Connect a freezer's compressor to its condenser. The line carries hot propane at up to 15 bar. The compressor floats on rubber grommets and shakes, above all when it starts and stops, while the condenser is fixed to the base. The line must take up this movement for the cabinet's whole life without overloading its joints.

The datum is the mouth of the compressor's outlet, seen from the cabinet's front. The condenser's inlet lies 113 mm to the right, 361 mm forward and 147 mm up. Both mouths open to the left, have a 6.6 mm bore and take a tube 10 mm deep for brazing.

The base is 68 mm below the datum and the deck 167 mm above it. The left side panel is 202 mm away, a baffle 377 mm forward and the rear guard 140 mm back. The compressor's shell starts 15 mm to the right. Quantity: 3,000 a year.

A direct tube would pass the compressor's shaking straight to the brazed joints, so this line takes a detour that makes it springy. From the outlet it runs left, drops 42 mm, goes 60 mm back, rises 189 mm, and then runs 421 mm forward and 178 mm right into the condenser. Whichever way the compressor moves, at least two long legs lie across the movement and bend.

It is one length of soft copper tube, about 920 mm long, so the only joints are those at its ends. The tube is 6.5 mm outside, which leaves 0.05 mm a side in the sockets for the braze. With a 0.7 mm wall, 15 bar gives 1.5 × 5.1 / (2 × 0.7) = 5.5 MPa.

All five bends have a radius of 15 mm, so one bending tool does. The shortest straight between them is 12 mm.

Both ends point to the right. The finished line therefore slides into both sockets in one sideways move.

CAD program (CadQuery, mm):

```python
"""Discharge line.

x runs to the right, y back and z up. The origin is the cabinet's, so the mouth of the compressor's outlet lies at (-105, 570, 118).
"""

import cadquery as cq

PAN_Z = 50
COMPRESSOR = cq.Vector(10, 540, PAN_Z)
DISCHARGE = cq.Vector(-115, 30, 68)
SOCKET = 10
LINE_D, LINE_R, SHOCK_X, SHOCK_Y, SHOCK_Z = 6.5, 15, -160, 630, 76  # the tube, its bends, and the loop that takes up the shaking
CONDENSER = cq.Vector(116, 209, 167)
PASSES = 8
PASS_PITCH = 28
PASS_Z = [PASS_PITCH * (k - (PASSES - 1) / 2) for k in range(PASSES)]
SHROUD_W = 198
MOUTH_X = CONDENSER.x - SHROUD_W / 2 - 9  # the mouth of the condenser's inlet
TUBE_WALL = 0.7


def discharge_path():
    start, top = COMPRESSOR + DISCHARGE, CONDENSER.z + PASS_Z[-1]
    return [
        cq.Vector(start.x + SOCKET, start.y, start.z),
        cq.Vector(SHOCK_X, start.y, start.z),
        cq.Vector(SHOCK_X, start.y, SHOCK_Z),
        cq.Vector(SHOCK_X, SHOCK_Y, SHOCK_Z),
        cq.Vector(SHOCK_X, SHOCK_Y, top),
        cq.Vector(SHOCK_X, CONDENSER.y, top),
        cq.Vector(MOUTH_X + SOCKET, CONDENSER.y, top),
    ]


points = discharge_path()
radius = LINE_R
d = LINE_D
wall = TUBE_WALL

path = cq.Wire.makePolygon(points).fillet(radius)

pipe = (
    cq.Workplane(cq.Plane(origin=points[0], normal=points[1] - points[0]))
    .circle(d / 2)
    .circle(d / 2 - wall)
    .sweep(path)
)

result = pipe
```
